An air ram pushes a heavy steel crossbar along a flat steel bed. The ram's 25 mm rod is the bar's only support, so at full stroke the bar droops and can twist about the rod. Design the piece under it that stops this.

Between the bar's underside and the bed there are 88 mm. The bar has two clearance holes for M8 x 65 screws from above, 60 mm apart across the travel and 12.5 mm from its rear edge. The bar is 50 mm thick there.

The crossbar weighs about 8 kg. On the return stroke an offset chain pull can press it down with a further 140 N. Travel is 600 mm at 250 mm/s, several times a minute, with grease at best now and then. Normally the piece should just clear the bed. Ten a year.

This is a rubbing block that sees little load, so the material matters more than the strength. Cast iron runs on steel with poor greasing, and continuously cast bar can simply be sawn, with no pattern for ten a year.

The block is 90 mm wide, 25 long and 87.5 high. The height leaves 0.5 mm over the bed, so it doesn't drag when the rod is straight and catches the bar as soon as it sinks. The 90 mm width gives it a stance against twisting. With 140 N and the bar's weight on it, the pressure is about 0.1 MPa.

Two M8 holes are tapped 18 mm deep from the top, 60 mm apart. The screws enter by 15 mm, nearly two diameters, which suits iron. The holes are blind, so the sliding face stays whole.

The model, in OpenSCAD:

```openscad
// Shoe.

$fn = 96;
eps = 0.01;

SIDES = [-1, 1];
BASE_Z = 145;
MIDDLE_SECTION = [152, 49, 6];
BED_SECTION = [178, 58, 10];  // C180 x 22
MIDDLE_TOP = BASE_Z + MIDDLE_SECTION[1];
BED_TOP = MIDDLE_TOP + BED_SECTION[1];
CROSSHEAD_H = 50;
CROSSHEAD_Z = 365;
CROSSHEAD_UNDER = CROSSHEAD_Z - CROSSHEAD_H / 2;
SHOE_W = 90;
SHOE_L = 25;
SHOE_SCREW_X = 30;
SHOE_THREAD = 18;
SHOE_PLAY = 0.5;
SHOE_H = CROSSHEAD_UNDER - BED_TOP - SHOE_PLAY;

// A tapped hole down from the origin, drilled three pitches deeper.
module blind_thread(d, pitch, depth) {
    core = (d - pitch) / 2;
    floor_z = -depth - 3 * pitch;
    rotate_extrude()
        polygon([
            [0, eps], [d / 2, eps], [d / 2, -depth], [core, -depth],
            [core, floor_z], [0, floor_z - 0.6 * core]
        ]);
}

module shoe() {
    difference() {
        translate([-SHOE_W / 2, -SHOE_L / 2, -SHOE_H])
            cube([SHOE_W, SHOE_L, SHOE_H]);
        for (e = SIDES)
            translate([e * SHOE_SCREW_X, 0, 0])
                blind_thread(8, 1.25, SHOE_THREAD);
    }
}

shoe();
```
